Low on the robot's front, a body-heat sensor and a small camera look ahead. They need a carrier that fills a notch in the shell and looks like part of it. Shoes will hit it; reckon with 100 N. Quantity: 20 a year.

Heights are from the floor, distances forward from the robot's centre. The notch is 75 wide; its top is a half circle that ends at 378.5. Below, another shell closes it at 255.25. The skin lies 418 forward at height 230 and 415 at 360, and is 3 thick.

The heat sensor sits at 342: body 22 in diameter, 27 long. The camera sits at 301: 17 in diameter, 28 long. Each has a flange 48 x 26 x 2 behind its body, with two 2.9 x 9.5 tapping screws 38 apart, and goes in from the rear, flange face 398 forward. The camera's nose needs protection; the heat sensor needs a free view.

The front has to run on the barrel's curve while both sensors want one flat seat behind. I make the part solid between the two, about 15 to 20 mm thick, and print it in nylon. 20 a year don't pay for a mould.

It is 72 wide with a round top at 377, so a seam of 1.5 mm runs all round. Behind the shell a flange reaches 11 mm beyond the plate and laps the notch's edge by 9.5 mm on the sides and top. That gives the adhesive some 2,800 mm², and a 100 N kick pulls on it with 0.04 N/mm² on average. The lower edge isn't bonded, so a kick there also tilts the plate: on a lower corner the pull peaks at about 0.2 N/mm², still little for a structural adhesive.

The bores are 22.5 and 17.5. The camera's nose stands about 8 mm out of the skin, so a tapered boss, 13 mm high, surrounds it and takes the knocks. Its upper edge would crowd the heat sensor; a scallop of 16 mm diameter cuts it back there. Pilot holes of 2.3, 10 mm deep, take the screws from behind.

The model, in CadQuery:

```python
"""Lower plate. Flush in its notch, bonded by a flange behind the shell; it carries the heat sensor and the low camera."""

import math
import cadquery as cq

BARREL = [(100, 371, 418, 2.45), (230, 373, 418, 2.42), (360, 365, 415, 2.33), (490, 343, 394, 2.21), (620, 325, 365, 2.1),
          (750, 319, 343, 2.05), (880, 317, 329, 2.03), (1010, 314, 317, 2), (1140, 312, 312, 2), (1270, 312, 312, 2)]
WALL = 3.0                      # barrel, as formed
SEAM = 1.5                      # gap between shells
SEAM_DRAFT = 1.5                # degrees, where the halves meet
BOND = 0.05                     # adhesive line
APRON_Z = 256
PLATE_W, PLATE_TOP, HEAT_Z, EYE_Z = 72, 377, 342, 301
SCALLOP_D, SCALLOP_Z = 16, 326  # in the low camera's boss, under the heat sensor
SIDES = (1, -1)


def oval(a, b, n, azimuth, z):
    """A point of a level section, in degrees from straight ahead toward the left side."""
    x, y = math.sin(math.radians(azimuth)), -math.cos(math.radians(azimuth))
    r = (abs(x / a) ** n + abs(y / b) ** n) ** (-1 / n)
    return cq.Vector(x * r, y * r, z)


def half_oval(z, a, b, n, da, db, run_out=15):
    """The front half of a level section, da and db inside its line, run out with draft past the middle."""
    bulge = 2 ** (0.5 - 1 / n)
    a, b, n = a - da, b - db, 1 / (0.5 - math.log2(((a + b) * bulge - da - db) / (a + b - da - db)))
    steps = [0, *range(2, 17), 18]
    points = [oval(a, b, n, k * 10 - 90, z) for k in steps]
    ends = [cq.Vector(math.tan(math.radians(SEAM_DRAFT)), s, 0) * (a * math.pi / 18) for s in (-1, 1)]
    bow = cq.Edge.makeSpline(points, tangents=ends, parameters=steps, scale=False)
    back = [points[-1], cq.Vector(a + 1, run_out, z), cq.Vector(-a - 1, run_out, z), points[0]]
    return cq.Wire.assembleEdges([bow, *(cq.Edge.makeLine(p, q) for p, q in zip(back, back[1:]))])


def barrel(inset=0):
    """The front half of the body, so far inside its skin."""
    sections = []
    for k, (z, a, b, n) in enumerate(BARREL):
        low, high = BARREL[max(k - 1, 0)], BARREL[min(k + 1, len(BARREL) - 1)]
        da, db = (inset * math.hypot(1, (high[i] - low[i]) / (high[0] - low[0])) for i in (1, 2))
        sections.append(half_oval(z, a, b, n, da, db))
    return cq.Solid.makeLoft(sections)


def plate_outline(y, grow=0, low=APRON_Z + SEAM / 2):
    x, top = PLATE_W / 2 + grow, PLATE_TOP + grow
    return (
        cq.Workplane("XZ", origin=(0, y, 0))
        .moveTo(-x, low)
        .lineTo(x, low)
        .lineTo(x, top - x)
        .threePointArc((0, top), (-x, top - x))
        .close()
    )


SENSOR_PAD_Y = -398
SENSOR_HOLES = 38

body = barrel()
sight = cq.Edge.makeLine(cq.Vector(0, 0, EYE_Z), cq.Vector(0, -600, EYE_Z))
eye_y = min(v.Y for v in sight.intersect(body).Vertices())

flange = plate_outline(SENSOR_PAD_Y - 6, 11).extrude(40).intersect(cq.Workplane(obj=barrel(WALL + BOND)))

boss = (
    cq.Workplane("XY", origin=(0, eye_y, EYE_Z))
    .polyline([(0, 5), (23, 5), (18, -13), (11, -13), (9, -9), (0, -9)])
    .close()
    .revolve(360, (0, 0), (0, 1))
    .edges("<Y")
    .edges(cq.selectors.RadiusNthSelector(-1))
    .fillet(5)
)
scallop = cq.Workplane("XZ", origin=(0, eye_y, SCALLOP_Z)).circle(SCALLOP_D / 2).extrude(30, both=True)
boss = boss.cut(scallop)

plate = (
    plate_outline(SENSOR_PAD_Y)
    .extrude(40)
    .intersect(cq.Workplane(obj=body))
    .union(flange)
    .union(boss)
)
for z, d in ((HEAT_Z, 22.5), (EYE_Z, 17.5)):
    pad = cq.Workplane("XZ", origin=(0, SENSOR_PAD_Y, z))
    plate = plate.cut(pad.circle(d / 2).extrude(50, both=True))
    screws = (
        cq.Workplane("XZ", origin=(0, SENSOR_PAD_Y, z))
        .pushPoints([(s * SENSOR_HOLES / 2, 0) for s in SIDES])
        .circle(2.3 / 2)
        .extrude(10, both=True)
    )
    plate = plate.cut(screws)

result = plate
```
